A sweeping bar pushes and draws a drone across a deck with two electromagnets, which touch steel discs on the drone's face. This part holds one magnet out in front of the bar's nose plate.

- Datum: the front of the nose plate, 2 mm sheet, on the magnet's axis.
- Magnet: 25 mm in diameter, 20 mm long, with a central M4 thread in its back, 9 mm deep in a 10 mm hole. It pulls with up to 80 N, and the bar pushes with up to 100 N.
- The steel disc stands 2 mm out of the drone's face.
- A camera reaches 36 mm out of that face. It is 26 mm square, centred 23 mm to the side of the axis and 26 mm above it.
- The drone's motor housings reach 157 mm from its face towards the bar, whose front edge is 107 mm behind the datum. They must not touch.
- 40 a year; used outdoors.

The motor housings set the length. From the drone's face to the bar there are 2 + 20 + L + 107 mm, and the housings need 157, so L must exceed 28 mm. I take 35 mm, which leaves 7. The camera then has 57 − 36 = 21 mm to the nose plate; with the magnet straight on the plate it would hit.

The post is a plain cylinder of 16 mm. That is a broad enough foot on 2 mm sheet to keep the magnet square, and slimmer than the magnet, so it comes no nearer the camera. A 4.5 mm bore lets one M4 × 45 screw clamp plate, post and magnet together, with 45 − 2 − 35 = 8 mm in the magnet's thread.

The 100 N push is under 1 MPa on this section, so strength doesn't choose the material. Aluminium 6061 is light on a moving bar, resists rain and turns quickly: the post is faced, drilled and parted off bar. Its outer edges have a 0.3 mm chamfer.

The model, in CadQuery:

```python
"""Magnet post."""

import cadquery as cq

SWEEP_Y = -1055
SWEEP_BAR = 50
PUSHER_L = 157
MAGNET = (25, 20)
DRONE_Y = -708
DRONE_FACE = 157
CLEARANCE = {2.9: 3.2, 3: 3.4, 4: 4.5, 4.2: 4.5, 5: 5.5, 6: 6.6, 8: 9, 10: 11, 12: 13.5}
STRIKE_T = 2
MAGNET_POST_L = DRONE_Y - DRONE_FACE - STRIKE_T - MAGNET[1] - 1 - (SWEEP_Y - SWEEP_BAR / 2 + PUSHER_L)
d = 16
bore = CLEARANCE[4]
length = MAGNET_POST_L

result = (
    cq.Workplane("XY")
    .circle(d / 2)
    .extrude(length)
    .edges("%CIRCLE")
    .chamfer(0.3)
    .faces(">Z")
    .workplane(origin=(0, 0, 0))
    .hole(bore)
)
```
